- Closes a round floor robot from above and forms its rear side wall. 200,000 a year.
- Datum: floor under mid-axle; x left, y rear, z up (mm).
- Chassis: 2.9 screws from above into posts at z 92: (-61, -136.5), (91, -101), and on its wheel housings (±140, -12), (±140, 28); from below at (±79, 144), z 82. Rear rim radius 172.3.
- Bumper rim: inner radius 164.5, underside z 93, slides back 2.5.
- Top cover: radius 165, underside z 95.7, 6 x 3 magnets at (±138, -62), (±140, 66).
- Dust bin, 152 x 35.8, lifts out at (-16, 30.5); its handle of 1.6 wire folds forward to y 9.5 at z 93.2, and lies 2.8 outside the bin's ends.
- Openings: mop, right side, y 51 to 127, below z 68.5; docking plate, rear, x ±72, below z 66.
- Hangs below: camera (±46, -151), z 83; heat sink (-84 and 20, -40.8 and 2.8), z 80; exhaust box (127, 60), (137, 86), z 80.5.
- Speaker behind the right wall, y 30, z 48; 18 l/s leaves left, y 45 to 83.
- Through the deck: main switch, 10 across, (-33, -99); touch key's spring, 7 across, (0, -100), and its three 2.5 pegs, 27 from there; waste tank's neck, 20 across, (-47, 144); leads to the vision computer, x -68 to -24, y -60 to -30.
- Lidar looks out through the bumper, below z 66.

Deck and rear wall are one PC-ABS moulding, tough enough for knocks and drawn vertically. The deck is 2.8 mm thick and the skirt 2.3 mm. Ribs about 8 mm deep stiffen the deck between the bin's opening and the rim.

In front, the deck steps down to z 92.6 outside radius 161.5. Pushed back, the bumper's rim reaches radius 162, so it slides over the step with 0.5 mm to spare.

Nine low rests carry the top cover 0.9 mm above the deck, so that it doesn't rock on the whole surface. The magnets sit in round seats outside them, nearer the rim. Bosses under the deck reach down to camera, heat sink and exhaust box.

Only the side wall's holes lie across the draw. One slide cores 96 speaker holes of 1.8 mm, another 18 exhaust slots of 2.6 by 20 mm. The slots open about 910 mm², so 18 l/s leaves at some 20 m/s.

The part in build123d (millimetres):

```python
"""Upper shell."""

import functools
import math
from build123d import *

DRAFT = 0.6
THIN = 2  # the chassis' wall between the rear screws' heads and the shell's bosses
PILOT = 2.3
BOSS = 6.2
CLEAR_S = 2.6
HEIGHT = 98
BELLY_Z = 12
LIP_Z = 20
SKIRT_R = 175
FRONT_R = 165.5
SKIRT_Y = 10.5  # the rear skirt begins here
DECK_Z, DECK_TOP, DECK_SEAT = 92, 94.8, 93.2
LID_Z = 95.7
LEDGE_R, LEDGE_Z, APRON_Z = 161.5, 92.6, 68  # the deck's step, on which the bumper's rim rides, and its apron above the lidar's band
REAR_TOWERS, REAR_TOWER_Z = [(-79, 144), (79, 144)], 80
FRONT_TOWERS = [(-61, -136.5), (91, -101)]
APRONS = [(18.5, 55.5), (-37, -18.5), (-89, -70)]
DECK_RIB_R, DECK_RIB_Z, DECK_ARCS = 150, 84, [(19, 62), (84, 100), (141, 150), (-40, -28), (-62, -52), (-110, -84)]
DECK_RIBS = [((84, -118), (84, -139)), ((84, -112), (120, -112)), ((112, -84), (112, -119)), ((100, -84), (140, -84)), ((126, 8), (150, 8)), ((126, -12), (126, 34)), ((112, 112), (128, 96))]
HOOD_POSTS = [(140, -12), (140, 28)]
MAGNETS = [(-138, -62), (138, -62), (-140, 66), (140, 66)]
MAGNET_Z, MIDDLE_REST = 93, (10, -8)
KEY_Y = -100
KEY_ARM = 33
KEY_ANGLES = (90, -32, -148)
HATCH = (-68, -24, -60, -30)  # over the vision computer's sockets
GRILLE_Y, GRILLE_Z, GRILLE_PITCH = 17, 31, 3.6
DOCK_X = 72
DOCK_Z = 66
END_R = 5
CAMERA_Z = 60
CAMERA_SCREWS = [(-46, -151), (46, -151)]
MOP_BAY = [(-190, 51.3), (65.3, 51.3), (65.3, 112), (55, 127.2), (-190, 127.2)]
ROOF_Z = 68.5
SWITCH_AT, TOUCH_D = (-33, -99), 7
SINK_AT = (-32, -19)
SINK_Z = 80
FIN_PITCH = 8.7
SINK_SCREWS, COMPUTER_SCREWS = ([(SINK_AT[0] + i * reach, SINK_AT[1] + j * 2.5 * FIN_PITCH) for i in (-1, 1) for j in (-1, 1)] for reach in (52, 33))
BIN = (-92, 60, 12.6, 48.4)
BAIL_Z = 93.2
BAIL_D = 1.6
BAIL_REACH = 21
BAIL_OUT = 2.8
FAN_AT = (102, 84)
FAN_WAY = -20
HOOD_SCREWS = [(32, -14), (32, 14)]
HOOD_SEAT = 78
EXHAUST_Y, EXHAUST_PITCH, EXHAUST_ROWS = 46.5, 4.4, [(42, 62), (64, 84)]
NECK_AT = (-47, 144)
NECK_D = 20


def polar(radius, degrees, about=(0, 0)):
    return about[0] + radius * math.cos(math.radians(degrees)), about[1] + radius * math.sin(math.radians(degrees))


def bearing(a, b):
    return math.degrees(math.atan2(b[1] - a[1], b[0] - a[0]))


def on_rim(radius, degrees):
    """A point so many degrees from the front, toward the left."""
    return polar(radius, degrees - 90)


def lean(height):
    return height * math.tan(math.radians(DRAFT))


def both(points):
    return [(side * x, y) for side in (-1, 1) for x, y in points]


def spot(at, degrees=0, z=0):
    return Pos(at[0], at[1], z) * Rot(0, 0, degrees)


def rect(x0, x1, y0, y1, r=0):
    with BuildSketch() as outline:
        with Locations(((x0 + x1) / 2, (y0 + y1) / 2)):
            if r:
                RectangleRounded(abs(x1 - x0), abs(y1 - y0), r)
            else:
                Rectangle(abs(x1 - x0), abs(y1 - y0))
    return outline.sketch


def disc(d, at=(0, 0)):
    with BuildSketch() as outline:
        with Locations(at):
            Circle(d / 2)
    return outline.sketch


def poly(points, r=0):
    area = sum(a[0] * b[1] - a[1] * b[0] for a, b in zip(points, points[1:] + points[:1]))
    with BuildSketch() as outline:
        Polygon(*(points if area > 0 else points[::-1]), align=None)
        if r:
            fillet(outline.vertices(), r)
    return outline.sketch


def sector(start, end, radius=260):
    return poly([(0, 0), *(on_rim(radius, start + (end - start) * k / 4) for k in range(5))])


def hull(*circles, grow=0):
    """The outline stretched round circles (centre, radius)."""
    outer = [max(circles, key=lambda c: c[0][0] * math.cos(k / 100) + c[0][1] * math.sin(k / 100) + c[1]) for k in range(628)]
    ring = [c for c, before in zip(outer, outer[-1:] + outer) if c != before]
    normals = [bearing(a, b) - math.degrees(math.acos((ra - rb) / math.dist(a, b))) for (a, ra), (b, rb) in zip(ring, ring[1:] + ring[:1])]
    with BuildSketch() as outline:
        with BuildLine():
            for k, (centre, radius) in enumerate(ring):
                after, radius_after = ring[(k + 1) % len(ring)]
                CenterArc(centre, radius + grow, normals[k - 1], (normals[k] - normals[k - 1]) % 360)
                Line(polar(radius + grow, normals[k], centre), polar(radius_after + grow, normals[k], after))
        make_face()
    return outline.sketch


ALONG_X = Plane((0, 0, 0), x_dir=(0, 1, 0), z_dir=(1, 0, 0))  # outlines in y and z


def pad(outline, z0, z1, draft=DRAFT, on=Plane.XY):
    """The outline, drawn at z0, extruded to z1; it narrows on its way by the draft."""
    way = math.copysign(1, z1 - z0)
    solid = Solid.extrude(outline.face().moved(Pos(0, 0, z0)), (0, 0, z1 - z0))
    if draft:
        sides = [face for face in solid.faces() if abs(face.normal_at().Z) < 0.5]
        solid = solid.draft(sides, Plane((0, 0, z0), z_dir=(0, 0, way)), draft)
    return on.location * solid


def post(at, d, z0, z1, draft=DRAFT, on=Plane.XY):
    """A boss or a cored hole, d across at z0."""
    base, high = Plane((*at, z0), x_dir=(1, 0, 0), z_dir=(0, 0, z1 - z0)), abs(z1 - z0)
    return on.location * (Solid.make_cone(d / 2, d / 2 - high * math.tan(math.radians(draft)), high, base) if draft else Solid.make_cylinder(d / 2, high, base))


def pin(at, d, z0, z1, on=Plane.XY):
    return post(at, d, z0, z1, 0, on)


def block(x0, x1, y0, y1, z0, z1):
    return pad(rect(x0, x1, y0, y1), z0, z1, 0)


def turned(profile, at=(0, 0), seam=90):
    """A profile of (radius, z), revolved about an upright axis."""
    return spot(at, seam) * Solid.revolve(Plane.XZ.location * poly(profile).face(), 360, Axis.Z)


def cut(*solids):
    add(list(solids), mode=Mode.SUBTRACT)


ON_FAN = spot(FAN_AT, FAN_WAY)
HOOD_BOSSES = [tuple((ON_FAN * Pos(at)).position)[:2] for at in HOOD_SCREWS]
BIN_MIDDLE = (sum(BIN[:2]) / 2, sum(BIN[2:]) / 2)


def ring_wall(radius, z0, z1, spans):
    """Stretches of a round wall that stands on z0."""
    wall = post((0, 0), 2 * radius, z0, z1) - post((0, 0), 2 * (radius - 2.4 - 2 * lean(abs(z1 - z0))), z0, z1, -DRAFT)
    return [wall & pad(sector(*span), z0, z1) for span in spans]


def mop_bay():
    return pad(poly(MOP_BAY), BELLY_Z - 1, ROOF_Z)


def grille_holes():
    """The speaker's grille, cored from the right."""
    return [pin((GRILLE_Y + GRILLE_PITCH * (k + row % 2 / 2), GRILLE_Z + 3.2 * row), 1.8, -180, -165.5, ALONG_X) for row in range(12) for k in range(8)]


def exhaust_slots():
    """Cored from the left."""
    return [pad(rect(EXHAUST_Y + EXHAUST_PITCH * k - 1.3, EXHAUST_Y + EXHAUST_PITCH * k + 1.3, *row, 1.2), 180, 147, 0.2, ALONG_X) for k in range(9) for row in EXHAUST_ROWS]


KEY_PEGS = [polar(KEY_ARM - 6, a, (0, KEY_Y)) for a in KEY_ANGLES]
DECK_SCREWS = FRONT_TOWERS + both(HOOD_POSTS)


@functools.cache
def make_upper_shell():
    shoulder = 90
    wall = SKIRT_R - lean(shoulder - LIP_Z)
    rear = turned([(0, LIP_Z), (SKIRT_R, LIP_Z), (wall, shoulder), (wall - 1, shoulder + 1.8), (167.5, LID_Z), (165.9, LID_Z), (165.7, DECK_TOP), (0, DECK_TOP)], seam=-90)
    room = turned([(0, LIP_Z - 1), (SKIRT_R - 2.3, LIP_Z - 1), (wall - 2.3, shoulder - 0.6), (167.5, DECK_Z), (0, DECK_Z)], seam=-90)
    (x0, x1, y0, y1), (x, y) = BIN, BIN_MIDDLE
    with BuildPart() as shell:
        add(rear & pad(rect(-SKIRT_R + 0.2, SKIRT_R - 0.2, SKIRT_Y, 190, END_R), LIP_Z, HEIGHT))
        add(post((0, 0), 2 * (FRONT_R + 1), 84, DECK_TOP))
        cut(room & pad(rect(2.5 - SKIRT_R, SKIRT_R - 2.5, SKIRT_Y + 2.3, 190, END_R - 2.3), LIP_Z - 1, HEIGHT))
        cut(post((0, 0), 2 * (FRONT_R + 0.6), LIP_Z - 1, 84), post((0, 0), 2 * (FRONT_R - 1.2), 83, DECK_Z) & block(-180, 180, -180, SKIRT_Y + 8, 0, HEIGHT))
        cut(pad(rect(-190, 190, SKIRT_Y + 4, 190), 83, DECK_Z) & post((0, 0), 2 * (FRONT_R + 2), 83, DECK_Z))
        cut(mop_bay(), pad(rect(-DOCK_X, DOCK_X, 140, 190), LIP_Z - 1, DOCK_Z))
        # the step for the bumper's rim, the apron under it, and the recess for the bin's bail; none shows
        add((post((0, 0), 2 * FRONT_R, DECK_Z, LEDGE_Z - 2.4, 0) - post((0, 0), 2 * (LEDGE_R - 2.2), DECK_Z, LEDGE_Z - 2.4, 0)) & block(-180, 180, -180, SKIRT_Y - 1, 0, HEIGHT))
        cut(block(-180, 180, -180, SKIRT_Y - 3.5, LEDGE_Z, HEIGHT) - pin((0, 0), 2 * LEDGE_R, LEDGE_Z, HEIGHT))
        add([(post((0, 0), 2 * (FRONT_R + 0.95), 84, APRON_Z) - post((0, 0), 2 * (FRONT_R - 1.15), 84, APRON_Z, -DRAFT)) & pad(sector(*span), 84, APRON_Z) for span in APRONS])
        cut(pad(rect(x0 - BAIL_OUT - 1.4, x1 + BAIL_OUT + 1.4, y - BAIL_REACH - 2, y + 2.5, 2), DECK_Z, DECK_TOP, 0))
        add([pad(rect(x0 + 3, x1 - 3, y - BAIL_REACH - 4, y0), BAIL_Z - BAIL_D / 2, DECK_Z - 1.6, 0), pad(rect(x - 17, x + 17, -4, y0, 1), DECK_Z, DECK_Z - 3.8)])
        cut(pad(rect(x - 15, x + 15, -2, y, 3), DECK_TOP, DECK_Z - 2))
        # ribs, bosses and magnet seats under the deck, rests for the top cover; none shows
        add([*ring_wall(DECK_RIB_R, DECK_Z, DECK_RIB_Z, DECK_ARCS), *(pad(hull((a, 1), (b, 1)), DECK_Z, DECK_RIB_Z + 1) for a, b in DECK_RIBS)])
        add([*(post(at, BOSS + 0.3, DECK_Z + 0.5, REAR_TOWER_Z + THIN) for at in REAR_TOWERS), *(post(at, BOSS + 0.2, DECK_Z, CAMERA_Z + 23) for at in CAMERA_SCREWS),
             *(post(at, 9.6, DECK_Z, MAGNET_Z - 4.6) for at in MAGNETS), *(post(at, 14, DECK_Z, DECK_Z - 1) for at in MAGNETS),
             *(post(polar(120, 22.5 + 45 * k), 3, DECK_TOP, LID_Z) for k in range(8)), post(MIDDLE_REST, 8, DECK_TOP, LID_Z),
             *(post(at, BOSS + 0.3, DECK_Z, SINK_Z) for at in SINK_SCREWS), *(post(at, BOSS + 0.3, DECK_Z, HOOD_SEAT + 2.5) for at in HOOD_BOSSES)])
        cut(*(pin(at, PILOT, CAMERA_Z, DECK_Z) for at in REAR_TOWERS + CAMERA_SCREWS + SINK_SCREWS + HOOD_BOSSES),
            *(pin(at, 6.1, MAGNET_Z - 3, DECK_TOP) for at in MAGNETS), *(pin(at, 9.8, MAGNET_Z, DECK_TOP) for at in MAGNETS),
            *(pin(at, CLEAR_S + 0.6, DECK_Z, DECK_TOP) for at in DECK_SCREWS), *(pin(at, 6.2, DECK_SEAT, DECK_TOP) for at in DECK_SCREWS),
            *(pin(at, 3, DECK_Z, DECK_TOP) for at in KEY_PEGS), pad(rect(x0 - 0.6, x1 + 0.6, y0 - 0.6, y1 + 0.6, 4), DECK_TOP, DECK_Z - 4),
            *(pad(outline, DECK_Z, DECK_TOP, 0) for outline in (rect(*HATCH, 4), disc(13, SWITCH_AT), disc(TOUCH_D + 2, (0, KEY_Y)), disc(NECK_D + 4, NECK_AT))))
        cut(*grille_holes(), *exhaust_slots())
    return shell.part


result = make_upper_shell()
```
